Design the piece under a prosthetic socket on which the leg's upper fitting tilts. We need 300 a year.

- The socket's base is nylon, a rounded square 56 wide. It may be recessed by up to 5 mm.
- Fixing points are M6 threads on a 36 mm square, in a metal plate above the nylon. Each screw pulls 6.3 kN and passes a metal spacer that bears on this piece.
- The fitting has a hollow seat of radius 25 and four screws that press on a standard boss: four-sided, 16 across at its tip, 12 high, narrowing toward the dome at 8°. It tilts 7° in any direction.
- From the socket's base to the dome's crown there is room for 12 mm.
- Ultimate load: 4,025 N along a line that passes 109 mm ahead of the centre and 25 mm to its inner side at the base; 443 N m about the dome's centre.
- Sweat and rain. Titanium is not available.

Dome and boss are given by the fitting; the design lies in the plate and in the neck between them. The plate is 51 mm square and 5 thick, let 3.5 mm into the nylon, so the crown stands only 9.5 mm below the base. Four countersinks of 13.5 mm take the M6 heads flush and miss the dome's foot by 0.4 mm.

About the plate's front edge the load turns with 4,000 N × 83.5 mm = 334 N m. The two rear screws, 43.5 mm away, take about 3.7 kN each; with the sideways share I estimate 5.4 kN on one, against 6.3 kN of preload.

The neck is the hard spot: I estimate 650 MPa there. So the flanks run into the dome with R2 and the corners with R1.5, and the material is stainless 420 at 44 HRC, with a yield of about 1,200 MPa. It is turned, then milled, then hardened.

The part in FreeCAD (millimetres):

```python
"""Socket pyramid, drawn upside down: the boss points up here, and down in use. z = 0 is the dome's centre, which in use lies 15.5 mm above the socket's base."""

import math
import FreeCAD as App
import Part
from FreeCAD import Vector

DOME_R = 25
DOME_FOOT = 17
NECK_Z = 23
BOSS_H = 12
BOSS_W = 16
BOSS_D = 18.5
BOSS_CHAMFER = 1
FLANK_ANGLE = 8
ROOT_R, COVE_R = 2, 1.5  # where the flanks, and the turned corners, run into the dome
RUN_OUT_Z = 22.7
TIP_Z = NECK_Z + BOSS_H
HOLE_PITCH = 36
PLATE_W = 51
PLATE_T = 5
PLATE_HOLE = 6.6
PLATE_SINK = 13.5
RIM_Z = 19.5
SIDES = {"front": 0, "outer": 90, "rear": 180, "inner": 270}
LEAD_IN = 0.5


def sin(degrees):
    return math.sin(math.radians(degrees))


def cos(degrees):
    return math.cos(math.radians(degrees))


def leg(hypotenuse, other):
    return math.sqrt(max(hypotenuse**2 - other**2, 0))


def turned(*outline):
    """The half section through (radius, z) corners, for a revolve about z; a pair of points is an arc through the first to the second."""
    edges, here = [], Vector(outline[0][0], 0, outline[0][1])
    for step in (*outline[1:], outline[0]):
        if isinstance(step[0], tuple):
            middle, end = [Vector(r, 0, z) for r, z in step]
            edges.append(Part.Arc(here, middle, end).toShape())
        else:
            end = Vector(step[0], 0, step[1])
            edges.append(Part.LineSegment(here, end).toShape())
        here = end
    return Part.Face(Part.Wire(edges))


def on_dome(z):
    return (leg(DOME_R, z), z)


def boss_blank():
    """The turned outline from the boss's tip, through its cove, to the dome's foot."""
    r = BOSS_D / 2
    centre = (r + COVE_R, leg(DOME_R + COVE_R, r + COVE_R))
    on_crown = tuple(v * DOME_R / (DOME_R + COVE_R) for v in centre)
    return [
        (r - BOSS_CHAMFER, TIP_Z), (r, TIP_Z - BOSS_CHAMFER), (r, centre[1]), ((centre[0] - COVE_R * cos(30), centre[1] - COVE_R * sin(30)), on_crown),
        (on_dome(z=RIM_Z), on_dome(z=DOME_FOOT)),
    ]


FLANK_X = BOSS_W / 2 * cos(FLANK_ANGLE) - TIP_Z * sin(FLANK_ANGLE)
FLANK_FLOOR_Z = RUN_OUT_Z * cos(FLANK_ANGLE) + on_dome(z=RUN_OUT_Z)[0] * sin(FLANK_ANGLE)


def flank_cut():
    cut = Part.makeBox(BOSS_H, 2 * BOSS_W, 2 * BOSS_H, Vector(FLANK_X, -BOSS_W, FLANK_FLOOR_Z))
    root = Vector(FLANK_X, 0, FLANK_FLOOR_Z)
    cut = cut.makeFillet(ROOT_R, [e for e in cut.Edges if (e.CenterOfMass - root).Length < 0.01])
    return cut.rotated(Vector(0, 0, 0), Vector(0, 1, 0), FLANK_ANGLE)


def pyramid():
    """Dome and four-sided boss, about the dome's centre."""
    cut = flank_cut()
    boss = turned((0, TIP_Z), *boss_blank(), (0, DOME_FOOT)).revolve(Vector(0, 0, 0), Vector(0, 0, 1), 360)
    for angle in SIDES.values():
        boss = boss.cut(cut.rotated(Vector(0, 0, 0), Vector(0, 0, 1), angle))
    return boss


adapter = Part.makeBox(PLATE_W, PLATE_W, PLATE_T, Vector(-PLATE_W / 2, -PLATE_W / 2, DOME_FOOT - PLATE_T))
corners = [e for e in adapter.Edges if abs(e.CenterOfMass.z - (DOME_FOOT - PLATE_T / 2)) < 0.01]
adapter = adapter.makeFillet((PLATE_W - HOLE_PITCH) / 2, corners)
adapter = adapter.makeChamfer(LEAD_IN, [e for e in adapter.Edges if abs(e.CenterOfMass.z - (DOME_FOOT - PLATE_T)) < 0.01])
adapter = adapter.fuse(pyramid()).removeSplitter()

down = Vector(0, 0, -1)
for x in (-HOLE_PITCH / 2, HOLE_PITCH / 2):
    for y in (-HOLE_PITCH / 2, HOLE_PITCH / 2):
        top = Vector(x, y, DOME_FOOT)
        hole = Part.makeCylinder(PLATE_HOLE / 2, 2 * PLATE_T, top, down)
        sink = Part.makeCone(PLATE_SINK / 2, PLATE_HOLE / 2, (PLATE_SINK - PLATE_HOLE) / 2, top, down)
        adapter = adapter.cut(hole.fuse(sink))

result = adapter.removeSplitter()
Part.show(result)
```
